- Shields the top of a small inspection camera from falling dust, inside a sheet housing on a moving head.
- Datum: inner face of the housing's front wall, its centre line and its top edge.
- The housing is 73 mm wide inside, with 1.5 mm radii in the front corners. Over its middle 62 mm the front wall carries on upward, so nothing can hook over it.
- Camera: 29 mm wide, from 0 to 29 mm behind the wall, top 36 mm below the edge.
- A 5 mm lead comes down 24.5 mm behind the wall, 4 mm right of centre, and must stay free.
- Fixing: the front wall has a 3.4 mm hole for an M3 screw, 14 mm left of centre and 13 mm below the edge.
- It must come off for service from the front.
- Load: its own weight, shaken. 120 a year.

Since the front wall runs on upward, the lid goes inside it. It is a small angle of 1.5 mm DC01, laser cut, bent and powder coated: a top 20 mm deep, level with the housing's edge, and a 21 mm lip that lies flat on the wall.

The depth is set by the lead. Its near side is 22 mm behind the wall, so the lid stops 2 mm short of it. That leaves the back of the camera uncovered, which is the price of leads that drop straight in.

The width is 69.6 mm. The wall is flat for 70 mm between its corner radii, so the lip seats without riding up on them. The lid weighs about 30 g, and one M3 clinch nut in the lip holds it; the screw comes through the wall from the front.

The model, in CadQuery:

```python
"""Camera lid."""

import cadquery as cq

CLINCH = {3: (4.2, 6.3, 1.5), 4: (5.4, 7.9, 2), 6: (8.7, 11, 4)}  # self-clinching nuts: hole, body, height
THIN = 1.5
CAMERA_Y = -122
CAMERA = 29
STATION_FACE = CAMERA_Y - CAMERA / 2 - THIN
STATION_W, STATION_Z = 76, (4, 100, 136)
LID_SCREW = (-14, STATION_FACE, 87)


def make_camera_lid():
    """Keeps dust off the camera; the leads come down behind it.
    The housing's centre line is x = 0, the inner face of its front wall y = -136.5 and its top edge z = 100; y runs to the rear."""
    face = STATION_FACE + THIN
    top = STATION_Z[1]
    bottom = LID_SCREW[2] - 8
    bend = 2 * THIN  # outer radius
    lid = (
        cq.Workplane("YZ")
        .moveTo(face + 20, top)
        .lineTo(face + bend, top)
        .tangentArcPoint((face, top - bend), relative=False)
        .lineTo(face, bottom)
        .lineTo(face + THIN, bottom)
        .lineTo(face + THIN, top - bend)
        .tangentArcPoint((face + bend, top - THIN), relative=False)
        .lineTo(face + 20, top - THIN)
        .close()
        .extrude(STATION_W / 2 - 2 * THIN - 0.2, both=True)
    )
    clinch_hole = (
        cq.Workplane("XZ", origin=(LID_SCREW[0], face, LID_SCREW[2]))
        .circle(CLINCH[3][0] / 2)
        .extrude(-THIN)
    )
    return lid.cut(clinch_hole)


result = make_camera_lid()
```
